- Keeps a strapped-down battery from sliding on a drone's deck.
- One lies along each side of the deck, centred 27 mm from its centre line. The deck's edge is 33 mm from that line where the straps pass.
- Countersunk screws, 6.8 mm across, lie flush 16.5 mm from the centre line and should stay free.
- Other screw heads stand 1.65 mm above the deck near its ends; a long battery must not rest on them.
- An action camera mount grips the deck's front edge. Its lip covers the first 4 mm of the deck and stands 2.5 mm above it.
- The battery presses with 25 N at rest and up to 123 N in a hard climb, shared by the two pads.
- Sun, damp and cold.
- 1,000 a year.

Grip and weather point to EPDM rubber, cut from self-adhesive sheet; a flat strip needs no mould.

The 1.65 mm screw heads set the thickness. A 2 mm pad keeps the battery 0.35 mm above them. The camera mount's lip stands 0.5 mm higher than the pad, so the battery must stop behind it. Two strips of about 680 mm² spread the 123 N to 0.09 MPa, which hardly squeezes the rubber.

At 8 mm wide, the strip stops 2 mm inside the deck's edge where the straps pass and stays well clear of the flush screws. It is 90 mm long on one side and 80 mm on the other, with slanted ends. The corners are rounded by 1 mm, so that they don't lift easily. Turned end for end, the same strip fits the other side.

CAD program (build123d, mm):

```python
"""Long pad."""

from build123d import *

PAD_T = 2
LONG_PAD_W = 8
LONG_PAD_L = 90
LONG_PAD_MITRE = 5


def both_edges(half):
    """A whole outline from its half on the +y side."""
    return [(x, -y, r) for x, y, r in half] + half[::-1]


def outline(corners, plane=Plane.XY):
    """A sketch through corners given as x, y, radius."""
    with BuildSketch(plane) as sketch:
        Polygon(*[c[:2] for c in corners], align=None)
        for x, y, r in corners:
            if r:
                fillet(sketch.vertices().sort_by_distance((x, y, 0))[0], r)
    return sketch.sketch


LONG_PAD_PLAN = both_edges([(-LONG_PAD_W / 2, LONG_PAD_L / 2 - LONG_PAD_MITRE, 1), (LONG_PAD_W / 2, LONG_PAD_L / 2, 1)])

with BuildPart() as pad:
    extrude(outline(LONG_PAD_PLAN), PAD_T, dir=(0, 0, 1))

result = pad.part
```
